- A drone's centre frame is two thin aluminium plates, 31 mm apart, held together at four corner blocks. Between the blocks, this part must keep them from buckling.
- In a hard landing each arm pulls one plate and pushes the other with about 830 N.
- The upper plate is 1.21 mm thick, the lower 1.52 mm. Each has a slot over the part's middle: 1.65 mm wide, with a straight length of 19 mm and round ends.
- Nothing may stand above the upper plate, where electronics are mounted.
- Room between the corner blocks: 119 mm at the tightest place.
- One piece serves all four places in the frame; 600 a year.
- Dry, inside the hull.

The plates are stiff in their own plane and weak across it, so they only need holding at the right distance. That is light work, and 1.5 mm phenolic laminate does it at about half the weight of aluminium. It is routed from sheet.

The web is 96 mm long, which supports most of the free span and leaves at least 11 mm to the block at each end. Its height is exactly the 31 mm between the plates. A 19 mm tab at top and bottom enters the slots and places it while the glue cures. The tabs are 1.21 mm high: flush in the upper plate, and slightly sunk in the lower.

A router leaves a radius in an inside corner, which would hold the web off the plate. Small round notches beside the tabs remove it, so the shoulders seat. A 46 × 15 mm window saves nearly a quarter of the mass.

The model, in CadQuery:

```python
"""Frame web."""

import cadquery as cq

UPPER_T = 1.21
BLOCK_H = 31
FRAME_WEB_L, FRAME_WEB_T, FRAME_WEB_WINDOW = 96, 1.5, (46, 15)
WEB_TAB = 19
length = FRAME_WEB_L
height = BLOCK_H
thickness = FRAME_WEB_T
plate = UPPER_T
window = FRAME_WEB_WINDOW

relief = 0.65
x, y = length / 2, height / 2
tab_x, tab_y = WEB_TAB / 2, height / 2 + plate
relief_x = tab_x + relief
shoulder_x = tab_x + 2 * relief

# Web outline with the tabs and their corner reliefs
part = (
    cq.Workplane("XY")
    .moveTo(-x, -y)
    .lineTo(-shoulder_x, -y)
    .threePointArc((-relief_x, -y + relief), (-tab_x, -y))
    .lineTo(-tab_x, -tab_y)
    .lineTo(tab_x, -tab_y)
    .lineTo(tab_x, -y)
    .threePointArc((relief_x, -y + relief), (shoulder_x, -y))
    .lineTo(x, -y)
    .lineTo(x, y)
    .lineTo(shoulder_x, y)
    .threePointArc((relief_x, y - relief), (tab_x, y))
    .lineTo(tab_x, tab_y)
    .lineTo(-tab_x, tab_y)
    .lineTo(-tab_x, y)
    .threePointArc((-relief_x, y - relief), (-shoulder_x, y))
    .lineTo(-x, y)
    .close()
    .extrude(thickness)
    .edges("|Z and (<X or >X)")
    .fillet(0.5)
)

opening = cq.Workplane("XY").rect(*window).extrude(thickness).edges("|Z").fillet(2.5)

result = part.cut(opening)
```
